Everything in a robot hand hangs on this piece. Datum: centre of the mounting face; x to the little finger, y out of the palm, z to the fingertips.

Knuckles (x, y, z; splay):
- −30.2, −5.5, 116; −2°
- −9.3, −8, 119; 0°
- 11.2, −8, 116; 3°
- 31.6, −5.5, 112; 5°

Per finger, from its knuckle along its splay:
- lead screw 11 mm palmward, in a 9 × 4 thrust bearing and an 8 × 2 ball bearing, about 65 mm down
- motor 10 × 41 with M8 bush, 1 mm palmward
- an 11 mm gear on the screw and one on the motor, just below the bearings, and an 8 × 0.5 plain washer on the screw above them
- a 7 mm square nut on the screw, which travels 19 mm without turning
- a bracket 8.7 mm wide, with two M2 screws 15.5 mm down

Wrist (at z = 18), thumb block (against x = −15.2, z 29 to 43), board and covers take their screw places from you. Each screw pulls 300 N toward the fingertips. We need 1,500 a year.

Four drives at four angles have to run true in one piece. I mill it from 6061-T6: each finger's seats are bored at its own splay, and at 1,500 a year a casting would need the same boring plus a die.

The shape is a comb of three ribs, with three beams across each finger's bay. The lowest beam, 5.3 mm thick at the screw, holds the bearings. The thrust bearing enters from below, so the screw's pull presses it into its step: 300 N on the ring between 8 and 9 mm is 22 MPa.

The middle beam guides the nut in a 7.08 mm square way. Its mouth toward the palm is only 3.4 mm wide, so the nut can neither turn nor leave, and a T-slot cutter can reach in. The top beam seats the bracket, with its screws entering from the back.

The thumb block lies flat against my leg because the leg's front edge, at x = −15.2 and y = 4.2, has a 1.3 mm chamfer from z = 28 to 35. The block's inside corner has a 1.6 mm radius, and a sharp edge would run up to 0.56 mm into it. The radius reaches at most 1.17 mm back along the leg, so the chamfer clears it.

Most pockets have corners of 1.6 mm radius for the end mill.

CAD program (CadQuery, mm):

```python
"""Palm frame. Each nut's guide is a T-slot, open toward the palm."""

import math
import cadquery as cq

RUN = 0.04  # play round the bracket, the motor's bush and the motor's nut
BOND = 0.02  # play of a seat that takes retaining compound
PIN = 2.5
PIN_GRIP = 0.02
TIGHT = PIN - PIN_GRIP
PITCH = {1.6: 0.35, 2: 0.4, 2.5: 0.45, 3: 0.5, 4: 0.7, 8: 1.0, 10: 0.5}
CLEAR = {1.6: 1.8, 2: 2.2, 2.5: 2.8, 3: 3.4}
BEARING, THRUST = (4, 8, 2), (4, 9, 4)  # MR84 and F4-9M; the second carries a screw's working thrust, to 640 N static
SEAT_D, THRUST_SEAT_D, SHOULDER_D = BEARING[1] + BOND, THRUST[1] + BOND, 6.8  # the shoulder touches the outer ring only
END_PLAY = 0.1
CORNER = 1.6  # inside corners of milled pieces
LEAD_IN = 0.3
WRIST_H = 18
FOOT_SCREWS_Y, FOOT_PIN_L = (-5.5, 6), 6
SHIELD_SCREWS_Z = 55.5
SHIELD_INSET = 0.7


class Finger:
    def __init__(self, x, y, z, splay):
        self.x, self.y, self.z, self.splay = x, y, z, splay


FINGERS = {
    "index": Finger(-30.2, -5.5, 116, -2),
    "middle": Finger(-9.3, -8, 119, 0),
    "ring": Finger(11.2, -8, 116, 3),
    "little": Finger(31.6, -5.5, 112, 5),
}
MODULE = 0.5
GEAR_TEETH = 20
SCREW_Y = 11
SCREW_WAY = 4.5
MOTOR_Y = SCREW_Y - MODULE * GEAR_TEETH
MOTOR_D = 10
BUSH_D = 8
MOTOR_NUT_D = 10
MOTOR_NUT_SINK = 0.6
NUT = 7
BEAM, GUIDE, TOP_BEAM = (-67, -61), (-41.5, -33.5), (-19, -12)  # the nut's pin stays above the guide
THRUST_Z, WASHER_Z = BEAM[0] + 2.2, BEAM[1] - 0.7  # the steps in the beam that the thrust bearing and the plain washer lie against
GUIDE_PLAY = 0.08
GUIDE_WALL = 1.3
GUIDE_MOUTH = 3.4
BRACKET_W, BRACKET_FOOT, BRACKET_SCREWS = 8.7, (1, 4.4), 2.1
BEAM_END = 6.6
FRAME_BACK, FRAME_PADS, FRAME_TOP, RIB_FRONT = -12.3, -13.8, 107, 0
LEG_FRONT, LEG_W, LEG_TOP, FOOT_Y, FOOT_H = 4.2, 4.8, 42, (-8.5, 9), 7.5
LEG_BEVEL, LEG_BEVEL_Z = 1.3, (28, 35)  # of the leg's front edge, clear of the radius in the thumb block's inside corner
BAY, GEAR_BAY, LEG_BAY, GEAR_BAY_Z = 7.3, 7.4, 5.9, -76  # half widths of the openings for one drive
BOARD_SCREWS_Z, COVER_SCREWS, SHELL_SCREWS_Z, CUFF_SCREW_Z = (52, 70), ((0, 81), (2, 78), (2, 50)), (102.5, 61), 32.4
RIB_WAIST = 1
THUMB_ROOT = (-27, 28.7, 43)
THUMB_LEAN = 15
TAIL_Y, TAIL_Z = (-26, -32.5), (-10.6, -16.8)  # two screws and two dowels, crosswise


def knuckle(f):
    return cq.Location((f.x, f.y, f.z), (0, 1, 0), f.splay)


def spot(place, x=0, y=0, z=0):
    return (place * cq.Location((x, y, z))).toTuple()[0]


def rib_x(k, z):
    """The middle of the frame's rib between finger k and the next, at that height."""
    pair = list(FINGERS.values())[k : k + 2]
    return sum(f.x + (z - f.z) * math.tan(math.radians(f.splay)) for f in pair) / 2


ROOT = cq.Location(THUMB_ROOT, (1, 0, 0), -THUMB_LEAN)  # z is the thumb's rotation axis
LEG_FACE = FINGERS["middle"].x - LEG_BAY  # the thumb block lies against it
FEET_X = (LEG_FACE - LEG_W / 2, rib_x(2, WRIST_H))
FOOT_SCREWS, FOOT_PINS = [(x, y) for x in FEET_X for y in FOOT_SCREWS_Y], [(x, sum(FOOT_SCREWS_Y) / 2) for x in FEET_X]
BLOCK_SCREWS, BLOCK_PINS = list(zip(TAIL_Y, TAIL_Z)), list(zip(TAIL_Y, TAIL_Z[::-1]))
BOARD_SCREWS = [(rib_x(k, z), z) for k in (0, 2) for z in BOARD_SCREWS_Z]
SHELL_SCREWS, LOW_SHELL_SCREWS = ([(rib_x(k, z), z) for k in (0, 2)] for z in SHELL_SCREWS_Z)
CUFF_SCREWS = [(x, CUFF_SCREW_Z) for x in (LEG_FACE - LEG_W / 2, rib_x(2, CUFF_SCREW_Z))]
PALM_SCREWS = [(rib_x(k, z), z) for k, z in COVER_SCREWS]
SHIELD_SCREWS = [(rib_x(k, SHIELD_SCREWS_Z) - k * SHIELD_INSET, SHIELD_SCREWS_Z) for k in (0, 1)]
FRAME_FRONT = FINGERS["index"].y + SCREW_Y + THRUST[1] / 2 + GUIDE_WALL


def block(x, y, z):
    return (
        cq.Workplane("XY", origin=(x[0], y[0], z[0]))
        .box(x[1] - x[0], y[1] - y[0], z[1] - z[0], centered=False)
        .val()
    )


def pocket(x, y, z, radius=CORNER):
    """A pocket along y."""
    return (
        cq.Workplane("XZ", origin=(sum(x) / 2, y[1], sum(z) / 2))
        .rect(abs(x[1] - x[0]), z[1] - z[0])
        .extrude(y[1] - y[0])
        .edges("|Y")
        .fillet(radius)
        .val()
    )


def lathe(*profile):
    """A turned body along z, from (diameter, z) corners."""
    return (
        cq.Workplane("XZ")
        .polyline([(d / 2, z) for d, z in profile])
        .close()
        .revolve(360, (0, 0, 0), (0, 1, 0))
        .val()
    )


def carve(body, *tools):
    """The body without what the tools take out."""
    return body.newObject([body.val().cut(*tools).clean()])


POINT, REAM_LEAD = 0.3, 2  # length of a drill's point, in diameters; how far it goes ahead of a reamer


def bore(at, along, d, depth, kind="drill", blind=False):
    """What the tools of that hole take out."""
    if kind == "tap":
        pitch = PITCH[d]
        core, end = d - pitch, depth + 2 * pitch
        steps = [(d, depth), (core, depth), (core, end), (0, end + POINT * core)]
    elif blind:
        steps = [(d, depth + REAM_LEAD - POINT * d), (0, depth + REAM_LEAD)]
    else:
        steps = [(d, depth), (0, depth + POINT * d * (kind == "drill"))]
    plane = cq.Plane(origin=at, normal=along)
    return lathe((0, 0), (d, 0), *steps).moved(cq.Location(plane))


def stepped(steps, start):
    """A bore along z, from its diameters and the z at which each ends."""
    corners = [(0, start)]
    for d, end in steps:
        corners += [(d, start), (d, end)]
        start = end
    return lathe(*corners, (0, start))


def bracket_seat_holes():
    """From the finger's knuckle."""
    return [bore((x, BRACKET_FOOT[0], sum(TOP_BEAM) / 2), (0, -1, 0), CLEAR[2], 3.5) for x in (-BRACKET_SCREWS, BRACKET_SCREWS)]


def frame_holes():
    return [
        *(hole.moved(knuckle(f)) for f in FINGERS.values() for hole in bracket_seat_holes()),
        *(bore((x, y, WRIST_H), (0, 0, 1), 2.5, 5.8, "tap") for x, y in FOOT_SCREWS),
        *(bore((x, y, WRIST_H), (0, 0, 1), TIGHT, FOOT_PIN_L / 2 + 0.5, "ream", blind=True) for x, y in FOOT_PINS),
        *(bore((x, FRAME_PADS, z), (0, 1, 0), 2, 3.8, "tap") for x, z in BOARD_SCREWS),
        *(bore((x, FRAME_BACK, z), (0, 1, 0), 2, 3.2, "tap") for x, z in CUFF_SCREWS),
        *(bore((x, FRAME_FRONT, z), (0, -1, 0), 2, 3.8, "tap") for x, z in PALM_SCREWS + SHIELD_SCREWS),
        *(bore((x, RIB_FRONT, z), (0, -1, 0), CLEAR[2], 9) for x, z in SHELL_SCREWS),
        *(bore((x, RIB_WAIST, z), (0, -1, 0), CLEAR[2], RIB_WAIST - FRAME_PADS + 0.2) for x, z in LOW_SHELL_SCREWS),
        *(bore((LEG_FACE - LEG_W, *spot(ROOT, 0, y, z)[1:]), (1, 0, 0), CLEAR[2.5], LEG_W + 0.3) for y, z in BLOCK_SCREWS),
        *(bore((LEG_FACE - LEG_W, *spot(ROOT, 0, y, z)[1:]), (1, 0, 0), PIN + BOND, LEG_W + 0.3, "ream") for y, z in BLOCK_PINS),
    ]


HEAD_SEAT, RIB_BACK = -2, -8  # of the brackets' screws; of the ribs where the shell's bosses stand


def frame_blank():
    """A comb of three ribs that carries, for each finger, a bearing beam, a guide for the nut and a seat for the knuckle bracket."""
    through, front, back = (-20, 30), 30, -20
    index, middle, ring, little = FINGERS.values()
    body = cq.Workplane(obj=block((-40, 40), (FRAME_PADS, FRAME_FRONT), (WRIST_H, FRAME_TOP)))
    for f in FINGERS.values():
        out = -1 if f is index else 1 if f is little else 0

        def span(half):
            return (-half - 30 * (out < 0), half + 30 * (out > 0))

        cuts = [
            pocket(span(BAY), through, (BEAM[1], GUIDE[0])),
            pocket(span(BAY), (MOTOR_Y + MOTOR_D / 2 + 0.3, front), (WASHER_Z, GUIDE[0])),
            pocket(span(BAY), through, (GUIDE[1], TOP_BEAM[0])),
            pocket(span(BAY), (back, MOTOR_Y + MOTOR_D / 2 + 0.3), (BEAM[1], TOP_BEAM[0])),
            pocket(span(GEAR_BAY), through, (GEAR_BAY_Z, BEAM[0])),
            pocket(span(LEG_BAY), through, (-120, BEAM[0] - 5)),
            pocket(span(BAY + 0.3), through, (TOP_BEAM[1], 20)),
            pocket(span(BAY + 0.3), (BRACKET_FOOT[0] + 1.3, front), (TOP_BEAM[0] - 11, 20)),
            pocket((-BRACKET_W / 2 - RUN, BRACKET_W / 2 + RUN), (BRACKET_FOOT[0], front), (TOP_BEAM[0] - 3, 0)),
            pocket((-BRACKET_SCREWS - 2.1, BRACKET_SCREWS + 2.1), (back, HEAD_SEAT), (sum(TOP_BEAM) / 2 - 2.1, sum(TOP_BEAM) / 2 + 2.1), 2),
            pocket((-BUSH_D / 2 - RUN / 2, BUSH_D / 2 + RUN / 2), (back, MOTOR_Y + BUSH_D / 2), (BEAM[0] - 3, BEAM[1] + 3)),
            pocket(span(BAY), (SCREW_Y + NUT / 2 + GUIDE_WALL, front), (WASHER_Z, 0)),
            block((-GUIDE_MOUTH / 2, GUIDE_MOUTH / 2), (SCREW_Y - (NUT + GUIDE_PLAY) / 2, front), (GUIDE[0] - 1, GUIDE[1] + 1)),
        ]
        if out:  # the outer ends keep within the palm's rounded sides
            cuts += [pocket((out * end, out * 40), y, z) for end, y, z in (
                (NUT / 2 + GUIDE_WALL, through, (BEAM[1], TOP_BEAM[0])),
                (BRACKET_W / 2 + 1.2, through, (GUIDE[1], 0)),
                (BEAM_END, through, (BEAM[0] - 5, BEAM[1] + 5)),
                (4.8, (SCREW_Y + 2.6, front), (BEAM[0] - 5, BEAM[1] + 5)),
            )]
            cuts += [pocket(span(BAY), (back, MOTOR_Y - 3.2), (BEAM[0] - 5, BEAM[1] + 5)), pocket(span(BAY), (back, HEAD_SEAT - 1.2), (GUIDE[1], 0))]
        body = carve(body, *(cut.moved(knuckle(f)) for cut in cuts))
    body = body.cut(pocket((middle.x, ring.x - 5), through, (0, ring.z + BEAM[0] - 0.5)))
    body = body.cut(pocket((-50, LEG_FACE - LEG_W), through, (0, LEG_TOP + 2)))
    for y, z in (
        ((back, FOOT_Y[0]), (0, WRIST_H + FOOT_H)),
        ((FOOT_Y[1], front), (0, LEG_TOP)),
        ((LEG_FRONT, front), (WRIST_H + FOOT_H, LEG_TOP)),
        ((RIB_FRONT, front), (86, 120)),
    ):
        body = body.cut(block((-45, 45), y, z))
    bevel = (
        cq.Workplane("XY", origin=(0, 0, LEG_BEVEL_Z[0]))
        .polyline([(LEG_FACE + 1, LEG_FRONT + 1), (LEG_FACE - LEG_BEVEL - 1, LEG_FRONT + 1), (LEG_FACE + 1, LEG_FRONT - LEG_BEVEL - 1)])
        .close()
        .extrude(LEG_BEVEL_Z[1] - LEG_BEVEL_Z[0])
    )
    body = body.cut(bevel)
    for x, z in LOW_SHELL_SCREWS:
        body = body.cut(block((x - 5, x + 5), (RIB_WAIST, front), (z - 2.5, z + 10)))
    pads = [cq.Solid.makeCylinder(2.6, 20, cq.Vector(x, -25, z), cq.Vector(0, 1, 0)) for x, z in BOARD_SCREWS + LOW_SHELL_SCREWS]
    body = carve(body, block((-45, 45), (back, FRAME_BACK), (0, 120)).cut(*pads))
    for x, z in SHELL_SCREWS:
        body = body.cut(pocket((x - 3.4, x + 3.4), (back, RIB_BACK), (z - 3.2, 120)))
    return body


BEARING_END = THRUST_Z + END_PLAY + BEARING[2]
SCREW_STEPS = ((THRUST_SEAT_D, THRUST_Z), (SEAT_D, BEARING_END), (SHOULDER_D, BEARING_END + 0.2), (SCREW_WAY, BEAM[1]))

side = (-(NUT + GUIDE_PLAY) / 2, (NUT + GUIDE_PLAY) / 2)
frame = frame_blank()
for f in FINGERS.values():
    screw = knuckle(f) * cq.Location((0, SCREW_Y, 0))
    lead_in = lathe((0, BEAM[0]), (THRUST_SEAT_D + 2 * LEAD_IN, BEAM[0]), (THRUST_SEAT_D, BEAM[0] + LEAD_IN), (0, BEAM[0] + LEAD_IN))
    motor_nut = bore((0, MOTOR_Y, BEAM[0]), (0, 0, 1), MOTOR_NUT_D + RUN, MOTOR_NUT_SINK, "flat")
    frame = (
        frame.cut(stepped(SCREW_STEPS, BEAM[0]).moved(screw))
        .cut(lead_in.moved(screw))
        .cut(block(side, side, (GUIDE[0] - 1, GUIDE[1] + 1)).moved(screw))
        .cut(motor_nut.moved(knuckle(f)))
    )

result = carve(frame, *frame_holes())
```
